This part carries a microscope's 0.95 kg head, at times with a 0.3 kg camera, on its vertical focusing slide; sizes run from the head's vertical axis and the plane it rests on. The head turns on a 64.92 mm spigot, 14.5 mm long, and an M4 hand screw from the left must reach its groove, 7.5 mm down, with the groove's floor at 31 mm radius. The slide's flat face lies 87.3 mm behind, from 15.5 to 76 mm down, with M3 threads 5.2 mm either side at 36 and 64 mm down, an M3 stop screw 5.5 mm right at 48, a 3.5 mm wire sleeve 4 mm left at 70.5, and 4 mm screw heads, 1.6 mm high, on the centre line at 24, 41.5 and 59; a lamp housing takes M3 screws 4.2 mm either side, 25 mm down and 52 mm behind, the slide feels 1.5 N m, and 10,000 are needed yearly for indoor use.

The part joins a round seat to a flat face at right angles, with many holes. At 10,000 a year that suits a die casting in A380, with only the fits machined.

The ring is bored to 65 mm, which gives the spigot 0.08 mm of play, and is 71 mm outside. A boss out to 39 mm radius gives the hand screw 6.5 mm of thread.

The neck is a channel, open below, with sides that thin with the draft from 4 mm at the top to 2.4 mm at the leg's foot, so the casting has no heavy lump. At its shallowest its section modulus is about 175 mm³. Even the slide's full 1.5 N m gives only 1,500 / 175 = 8.6 MPa there.

The rear leg is 4.5 mm thick under the slide screws. Pockets 4.5 mm wide and 2 mm deep clear the three screw heads, so the leg lies flat on the slide. A tongue 52 mm behind the axis takes the lamp housing's screws.

The model, in FreeCAD:

```python
"""Holder. The head's axis is x = y = 0 and the plane it rests on is z = 199; y points to the rear, z up."""

import math
import FreeCAD as App
import Part
from FreeCAD import Vector

SIDES = (1, -1)  # right, left
DRAFT = 1
WALL = 2.5
CLEAR = {2: 2.4, 2.5: 2.9, 3: 3.4, 4: 4.5}
ARM_TOP = 183.5
GUIDE_Y = 87.5
POCKET_Z = (134.5, 179.5)
SLIDE_Y = GUIDE_Y - 0.2
SLIDE_Z = 123
FOCUS = (-15, 27)
STOP_SINK = 0.3
SLIDE_SCREWS = [(s * 5.2, z) for z in (135, 163) for s in SIDES]
STOP_AT = (5.5, POCKET_Z[0] + 1.5 - FOCUS[0])
SLEEVE_AT = (-4, 128.5)
SLEEVE_D = 3.5
RACK_SCREWS = (140, 157.5, 175)
RING_D, RING_BORE, RING_Z, HEAD_Z, NECK_HALF, LEG_T = 71, 65, 184.5, 199, 14.3, 4.5
GUSSET = [(75.5, SLIDE_Z), (72, 165.5), (49.5, RING_Z)]
THUMB_Z, THUMB_BOSS, THUMB_M = 191.5, 39, 4
LAMP_SCREWS = [(s * 4.2, 174) for s in SIDES]
LEG_Y, TONGUE_Y, TONGUE_Z = SLIDE_Y - LEG_T, GUSSET[2][0] + WALL, 168


def slope(angle):
    return math.tan(math.radians(angle))


def prism(points, direction):
    return Part.Face(Part.makePolygon(points + points[:1])).extrude(direction)


def drafted(profile, half, angle):
    """A (y, z) profile, half wide to each side at HEAD_Z and wider below by the angle."""
    foot_z = 100
    foot = half + (HEAD_Z - foot_z) * slope(angle)
    body = prism([Vector(-2 * half, y, z) for y, z in profile], Vector(4 * half, 0, 0))
    sides = prism(
        [Vector(-half, 0, HEAD_Z), Vector(half, 0, HEAD_Z), Vector(foot, 0, foot_z), Vector(-foot, 0, foot_z)],
        Vector(0, 100, 0),
    )
    return body.common(sides)


def tongue_wire(grow, z):
    x, y1, y2 = 7.5 + grow, TONGUE_Y - grow, TONGUE_Y + 5 + grow
    return Part.makePolygon([Vector(-x, y1, z), Vector(x, y1, z), Vector(x, y2, z), Vector(-x, y2, z), Vector(-x, y1, z)])


def boss_wire(inset, z):
    x, y, r = inset - THUMB_BOSS, 4.5 - inset, 1.5 - inset
    m = r * (1 - math.sqrt(0.5))
    root = 10 - THUMB_BOSS
    a, b, c = Vector(root, -y, z), Vector(x + r, -y, z), Vector(x, r - y, z)
    d, e, f = Vector(x, y - r, z), Vector(x + r, y, z), Vector(root, y, z)
    curves = [
        Part.LineSegment(a, b),
        Part.Arc(b, Vector(x + m, m - y, z), c),
        Part.LineSegment(c, d),
        Part.Arc(d, Vector(x + m, y - m, z), e),
        Part.LineSegment(e, f),
        Part.LineSegment(f, a),
    ]
    return Part.Wire([curve.toShape() for curve in curves])


def ahead(points, y, d, depth):
    return [Part.makeCylinder(d / 2, depth, Vector(x, y, z), Vector(0, 1, 0)) for x, z in points]


channel = drafted(
    [(37.3, 100), (LEG_Y + 0.1, 100), (LEG_Y - 0.8, ARM_TOP - 2), (40, HEAD_Z - 4.4), (38.8, HEAD_Z - 5.5)],
    NECK_HALF - 4,
    0.6,
)
neck = drafted(
    [(25, RING_Z), *GUSSET[::-1], (SLIDE_Y, SLIDE_Z), (SLIDE_Y, ARM_TOP), (RING_D / 2, HEAD_Z), (25, HEAD_Z)],
    NECK_HALF,
    -0.6,
)

# the lamp housing is screwed to this tongue
tongue = Part.makeLoft([tongue_wire(0, TONGUE_Z), tongue_wire(24 * slope(DRAFT), TONGUE_Z + 24)], True, True)

ring_h = HEAD_Z - RING_Z
inset = ring_h * slope(DRAFT)
ring = Part.makeCone(RING_D / 2 - inset, RING_D / 2, ring_h, Vector(0, 0, RING_Z))
ring.rotate(Vector(0, 0, 0), Vector(0, 0, 1), 180)  # seam inside the thumb screw boss
boss = Part.makeLoft([boss_wire(inset, RING_Z), boss_wire(0, HEAD_Z)], True, True)

holder = neck.cut(channel).fuse([tongue, ring, boss]).removeSplitter()

holes = [
    Part.makeCylinder(RING_BORE / 2, ring_h, Vector(0, 0, RING_Z)),
    Part.makeCylinder(THUMB_M / 2, 10, Vector(-THUMB_BOSS, 0, THUMB_Z), Vector(1, 0, 0)),
]
holes += ahead(LAMP_SCREWS, TONGUE_Y - 1, 3, 7)
holes += ahead([*SLIDE_SCREWS, SLEEVE_AT], LEG_Y - 2, 6, 2)
holes += ahead([STOP_AT], LEG_Y - 2, 6, 2 + STOP_SINK)
holes += ahead([*SLIDE_SCREWS, STOP_AT], LEG_Y - 2, CLEAR[3], LEG_T + 2)
holes += ahead([SLEEVE_AT], LEG_Y - 2, SLEEVE_D + 0.4, LEG_T + 2)
holes += ahead([(0, z) for z in RACK_SCREWS], SLIDE_Y - 2, 4.5, 2)

result = holder.cut(holes)
Part.show(result)
```
